A rescue robot's round lid must keep sea water out of the battery room (IP67) and be opened for service. Design the seal beneath it. Measure from the lid's axis and the hull's flat seat.

- The seat lies in a recess 276 mm across, with a 2.5 mm radius at its foot.
- Twelve screw inserts on a 242 mm circle have heads 10 mm across and 2.6 mm high. The lid is screwed down onto these heads.
- Moulding scatter moves each insert up to 1.4 mm in or out.
- The lid presses with a continuous rib between radii 112.5 and 114.5 mm, with a boss at each screw and with its rim.
- A metal ring and its screws occupy the seat out to radius 110 mm.
- 600 a year.

The insert heads fix the closed gap at 2.6 mm, so the seal has to be soft enough to fill it without holding the lid up. I use closed-cell silicone sponge, 4 mm thick, which is squeezed by 35%. Solid rubber squeezed that far would push back much harder.

The ring is die-cut from sheet, 270 mm outside and 221 mm inside. The outside stays clear of the recess's foot radius, and the bore clears the metal ring and its screws. Twelve 10.5 mm holes fit round the insert heads. When an insert is 1.4 mm out of place, the sponge stretches by 1.4/121 = 1.2% and follows it.

The holes begin at radius 115.75 mm, outside the lid's rib. Water that comes down a screw hole therefore still meets an unbroken sealing line.

The model, in build123d:

```python
"""Hatch gasket."""

import math
from build123d import *

ROOT_R = 2.5
HATCH_R = 137.5
HATCH_BOLT_R = 121
HATCH_BOLTS = 12
INSERT_HEAD = 10  # the hatch is screwed down onto its inserts' heads
GASKET_T = 4
HANGER_R = 109.5


def ring_of(radius, count, start=0):
    """Evenly spaced points of a bolt circle."""
    return [(radius * math.cos(a), radius * math.sin(a)) for a in (math.radians(start + 360 * k / count) for k in range(count))]


d = 2 * (HATCH_R - ROOT_R)
bore = 2 * HANGER_R + 2
thickness = GASKET_T
holes = ring_of(HATCH_BOLT_R, HATCH_BOLTS)
hole_d = INSERT_HEAD + 0.5

with BuildPart() as sheet:
    with BuildSketch():
        Circle(d / 2)
        if bore:
            Circle(bore / 2, mode=Mode.SUBTRACT)
        if holes:
            with Locations(*holes):
                Circle(hole_d / 2, mode=Mode.SUBTRACT)
    extrude(amount=thickness)

result = sheet.part
```
